- Holds a sensor pod on the back of a finger segment 21 to 24 mm in diameter.
- Datum: middle of the pod's underside; x along the finger, z up.
- It is fitted to a tongue under the pod, 9 mm wide, with its top at z -1. The gap above the tongue is 1 mm high and 11.2 mm long in x, entered from behind over a barb 0.5 mm high.
- The sensor strip pulls the pod along the finger with up to 1.8 N. The pod must not slide.
- Pressure on the skin stays under 13 kPa, so that blood still flows.
- Worn for hours on damp skin; removable by hand, so that other sizes can be fitted.
- Quantity: 450 a year.

Grip and comfort pull against each other: a plain elastic ring tight enough at 21 mm squeezes hard at 24 mm. I corrugate the wall, so that it unfolds before it stretches.

The ring is 0.6 mm thick and 11 mm wide, with a free bore of 17 mm. Its wall is a chain of 39 half rounds. A half round can open by π/2, or 57%, while a 24 mm finger asks for about 24/17, or 41%. The force therefore comes mostly from bending.

At the top the ring has a flat back, 8 mm wide and 0.9 mm thick. It slides into the 1 mm gap and gives as it passes the barb.

Silicone of 50 Shore A is kind to skin and is pressed in a simple mould, as the section is the same along the whole width. Grip on the smallest finger is the doubtful point and needs a test on damp skin.

The part in OpenSCAD (millimetres):

```openscad
// Large band.

$fn = 96;

GAP = 0.2;  // play of printed and moulded pieces
CLIP_W = 9;
CLIP_GAP = 1;
// the wall itself is corrugated, and unfolds
BAND_W = 11;
BAND_T = 0.6;
RIB_PITCH = 2.6;
RIB_SLOPE = 90;
BAND_BORE = 17;
// the flat that lies on the tongue, and the radius at its ends
BAND_BACK = 0.9;
BAND_SHOULDER = 1.2;

// The band's mean radius, the angle from its top at which the ribs begin, and the height of its centre.
radius = (BAND_BORE + BAND_T) / 2 + RIB_PITCH / 4 * tan(RIB_SLOPE / 2);
start = asin((CLIP_W / 2 + GAP + BAND_T / 2) / radius);
centre = BAND_T / 2 - CLIP_GAP - BAND_SHOULDER * (1 - cos(start + RIB_SLOPE)) - radius * cos(start);

arcs = 2 * round((180 - start) * PI / 180 * 2 * radius / RIB_PITCH) + 1;
step = (360 - 2 * start) / arcs;
flat = [radius * sin(start) - BAND_SHOULDER * sin(start + RIB_SLOPE), BAND_T / 2 - CLIP_GAP];

// Ends of the arcs along the middle of the wall, clockwise: [point, heading].
nodes = [
    [flat, 0],
    for (k = [0 : arcs])
        let (a = start + k * step)
        [[radius * sin(a), centre + radius * cos(a)], -a + (k % 2 == 0 ? -RIB_SLOPE : RIB_SLOPE)],
    [[-flat.x, flat.y], -360]
];

function left(heading) = [-sin(heading), cos(heading)];

// Points of the arc between two nodes, moved sideways by d; the end point is left to the next arc.
function arc_points(from, to, d) =
    let (
        h = from[1],
        turn = to[1] - h,
        r = norm(to[0] - from[0]) / 2 / sin(turn / 2),
        c = from[0] + r * left(h),
        n = $fn / 2
    )
    [for (i = [0 : n - 1]) c + (d - r) * left(h + turn * i / n)];

// The closed middle line, moved outwards by d.
module outline(d) {
    last = nodes[len(nodes) - 1];
    polygon([
        for (k = [0 : len(nodes) - 2]) each arc_points(nodes[k], nodes[k + 1], d),
        last[0] + d * left(last[1])
    ]);
}

// A closed, corrugated ring about x, with a flat back.
module band() {
    rotate([90, 0, 90])
        linear_extrude(BAND_W, center = true) {
            difference() {
                outline(BAND_T / 2);
                outline(-BAND_T / 2);
            }
            translate([-flat.x, -CLIP_GAP])
                square([2 * flat.x, BAND_BACK]);
        }
}

band();
```
